- Lets a 6.5 mm round proximity switch be held in a mount made for 8 mm switches.
- Datum: the mount's upper face, on the bore's axis.
- Mount: 8 mm bore, 16 mm long, with a 0.3 mm chamfer at each mouth. It is slit along one side, and a screw draws it shut.
- The sleeve goes in from above and must not slip through while the switch is being set.
- The switch slides freely until the mount is clamped; then it must be held.
- Load: clamping only, in clean indoor air.
- One per gripper, 1,000 a year.

Only 0.75 mm a side is left between switch and mount, and the sleeve must pass the clamping force inward. A closed ring would resist that, so it is slit 1 mm wide along one side.

Acetal closes easily and does not mark the switch. The sleeve is turned from rod, then slit.

It is 7.96 mm outside, a sliding fit in the 8 mm bore, and 6.5 mm inside. Of its 16 mm length, 11.5 mm sits in the mount. The other 4.5 mm is a 9 mm collar that rests on the upper face, so the sleeve cannot drop through and can be pulled out by hand. A 0.3 mm chamfer at the lower end helps it into the bore.

The part in CadQuery (millimetres):

```python
"""Reducing sleeve. Its origin is the middle of its lower end, 11.5 below the mount's upper face; Z points up."""

import cadquery as cq

LEAD = 0.3  # chamfer round the lower end
SENSOR_BORE = 8
REDUCER_D, REDUCER_BORE, REDUCER_PROUD = SENSOR_BORE - 0.04, 6.5, 4.5  # one mount holds a sleeve for a 6.5 mm switch
REDUCER_COLLAR = 9  # the end that stands out rests on the mount
REDUCER_LENGTH, REDUCER_SLIT = 16, 1

slit = (
    cq.Workplane("XY")
    .box(REDUCER_COLLAR, REDUCER_SLIT, REDUCER_LENGTH, centered=(False, True, False))
    .translate((-REDUCER_COLLAR, 0, 0))
)

reducer = (
    cq.Workplane("XY")
    .circle(REDUCER_D / 2)
    .extrude(REDUCER_LENGTH)
    .faces("<Z")
    .edges()
    .chamfer(LEAD)
    .faces(">Z")
    .workplane()
    .circle(REDUCER_COLLAR / 2)
    .extrude(-REDUCER_PROUD)
    .faces(">Z")
    .workplane()
    .hole(REDUCER_BORE)
    .cut(slit)
)

result = reducer
```
